Where a robot's upper arm turns in its elbow, a crossed roller bearing's outer ring must be clamped in its seat, and the grease kept in. The ring is 100 mm across in a 100 mm bore, and its face lies 2.5 mm below the housing's front face. A shim of about 0.5 mm, picked at assembly, goes on the ring. The housing takes twelve M4 screws on a 109 mm circle, from 5° in steps of 30°. An 80 x 90 x 5 mm lip seal has to be held round an 80 mm track. The turning arm has a neck 96 mm across, whose face stands 8.5 mm in front of the housing; from 15.5 mm in front of it the arm is wider. Its zero position is checked with a 3 mm gauge blade at 80°. The bearing passes on a tilting moment of about 330 N m. Yearly need: 300, for a dusty welding shop.

The cap is a clamp first and a seal holder second. Tilt loads each screw with 4 x 330 / (12 x 0.109) = 1.0 kN, and the ring must not lift, so the cap is steel. It is turned from S235, then drilled, notched and painted. Spigot, flange underside, seal bore and notch stay bare, as the spigot has only 0.02 mm of play a side.

A spigot 2 mm high centres it in the bearing's bore. With the 0.5 mm shim it just fills the 2.5 mm step. A shim picked slightly thicker than the gap clamps the ring, while the flange still seats on the housing.

The flange is 118 mm across and 7 mm thick, which leaves 1.5 mm to the turning arm. The screw heads stand higher than that gap, but they lie outside the 96 mm neck, and end 4.5 mm short of the arm's wider part.

The seal sits in a 90 mm bore from the front, against a shoulder of 86 mm that clears the track by 3 mm. A notch in the rim at 80°, midway between two screws, takes the gauge blade. It reaches 3 mm in from the rim and has inner corners of 1.3 mm radius, so a square-edged blade enters 1.7 mm. In a notch that reached only 1.5 mm in, the corners would stop it after 0.2 mm.

The model, in FreeCAD:

```python
"""Seal cap. z = 0 is the spigot's end, 2 mm inside the housing's front face; z points out toward the turning arm."""

import math
import FreeCAD as App
import Part
from FreeCAD import Vector

CLEAR = {3: 3.4, 4: 4.5, 5: 5.5, 6: 6.6, 8: 9, 10: 11, 12: 14, 16: 18}  # ISO 273
FIT = 0.04  # play of a pilot, off the shaft


def polar(r, angle):
    return r * math.cos(math.radians(angle)), r * math.sin(math.radians(angle))


def ring(d, count, start):
    return [polar(d / 2, start + k * 360 / count) for k in range(count)]


def notch(z, r, angle, depth=4):
    """A slot 3 wide in a rim."""
    slot = Part.makeBox(5.5, 3, depth, Vector(r - 1.5, -1.5, z - depth))
    slot = slot.makeFillet(1.3, [e for e in slot.Edges if e.BoundBox.ZLength > depth / 2])
    return slot.rotated(Vector(0, 0, 0), Vector(0, 0, 1), angle)


PINION_ANGLE = 230
ROLLER = (70, 100, 13)
FRONT_SEAL = (80, 90, 5)
CAP_THICK = 9
CAP_PILOT = 2
CAP_BORE = 86
SEAL_CAP, SEAL_CAP_SPOTS = 118, ring(109, 12, PINION_ANGLE - 15)  # counted from 215 degrees in steps of 30, so that one lies at 5
SEAL_CAP_HOLES = [Part.makeCylinder(CLEAR[4] / 2, CAP_THICK - CAP_PILOT + 0.5, Vector(x, y, CAP_PILOT - 0.5)) for x, y in SEAL_CAP_SPOTS]
J4_MARK = 80  # a gauge blade drops into the notches of cap and turning arm at the arm's zero position
SEAL_CAP_MARK = notch(CAP_THICK, SEAL_CAP / 2 - 1.5, J4_MARK)  # 3 in from the rim, so that a square-edged blade enters 1.7 before it meets the corner radii


def stepped(outside, inside, edge=0.4):
    """Section of a turned piece from steps (diameter, from, to), outside and inside, with every outer corner chamfered."""
    points = [Vector(d / 2, 0, z) for d, *ends in outside for z in ends]
    points += [Vector(d / 2, 0, z) for d, *ends in inside[::-1] for z in ends[::-1]]
    section = []
    for a, b, c in zip(points[-1:] + points[:-1], points, points[1:] + points[:1]):
        back, on = (a - b).normalize(), (c - b).normalize()
        section += [b + back * edge, b + on * edge] if back.cross(on).y > 0.5 else [b]
    return section


FRONT_SEAL_AT = CAP_THICK - FRONT_SEAL[2] - 0.5
SEAL_CAP_SECTION = stepped([(ROLLER[1] - FIT, 0, CAP_PILOT), (SEAL_CAP, CAP_PILOT, CAP_THICK)], [(CAP_BORE, 0, FRONT_SEAL_AT), (FRONT_SEAL[1], FRONT_SEAL_AT, CAP_THICK)])

profile = Part.Face(Part.makePolygon(SEAL_CAP_SECTION + SEAL_CAP_SECTION[:1]))
cap = profile.revolve(Vector(0, 0, 0), Vector(0, 0, 1), 360)
result = cap.cut(SEAL_CAP_HOLES).cut(SEAL_CAP_MARK)
Part.show(result)
```
